On our cart tug, interchangeable tops are bolted above the deck. At each rear corner a post must carry the top's load down to a frame plate, without touching the deck.

The frame plate's upper face is the datum. It is 10 thick and can have a locating hole. The underside of the top sits 119 above it. The deck, at 111 to 115, has a 35 mm hole for the post. Each top has a centring spigot 14 across that reaches 3 below its underside, with an M8 bolt through it. Bolts of different tops reach 15 to 24 into the post.

Loads per post are 740 N down and, when a towed cart runs into the braking vehicle, 1.2 kN sideways at the upper end. The frame distorts a little in welding, yet the bolt pattern must be true. Two per vehicle, 1,200 a year.

A round post suits a round deck hole and a lathe. It is S235 bar, 30 across, which leaves 2.5 mm all round in the deck.

The sideways blow governs. 1.2 kN at 119 mm is 143 N m at the foot, and a 30 mm section sees 54 MPa. A spigot 16 across and 6 long sets the foot in a hole of the frame plate. The shoulder above it takes the downward load, and the weld runs round it.

The upper end has a bore 14.5 across and 4 deep for the top's spigot, then M8 tapped to 25 and drilled to 30, so the longest bolt doesn't bottom. Welding would pull a finished thread out of place. Bore and thread are therefore cut afterwards, in one jig that sets the pattern. The upper edge has a 1 mm chamfer.

The model, in CadQuery:

```python
"""Mounting post."""

import math
import cadquery as cq

DECK_Z = 230
TRAY_Z = DECK_Z + 4
BRIDGE_T = 10
POST_D = 30
POST_SPIGOT = 16
POST_FOOT = 6
POST_TAPPED = 25
POST_DRILLED = 30
PILOT_D = 14.5
PILOT_DRILLED = 4
CASTOR_H = 105
BRIDGE_TOP = CASTOR_H + BRIDGE_T


def tan(degrees):
    return math.tan(math.radians(degrees))


def turned(corners):
    """A round piece from its half section (radius, z)."""
    return cq.Workplane("XZ").polyline(corners).close().revolve(360, (0, 0, 0), (0, 1, 0))


POST_L = TRAY_Z - BRIDGE_TOP
POINT = tan(31)  # of a 118 degree drill
length = POST_L

r, s, p, floor = POST_D / 2, POST_SPIGOT / 2, PILOT_D / 2, length - PILOT_DRILLED
hole = [
    (p, length),
    (p, floor),
    (4, floor - (p - 4) * POINT),
    (4, length - POST_TAPPED),
    (3.4, length - POST_TAPPED),
    (3.4, length - POST_DRILLED),
    (0, length - POST_DRILLED - 3.4 * POINT),
]

result = turned([
    (0, -POST_FOOT),
    (s - 0.5, -POST_FOOT),
    (s, 0.5 - POST_FOOT),
    (s, 0),
    (r, 0),
    (r, length - 1),
    (r - 1, length),
    *hole,
])
```
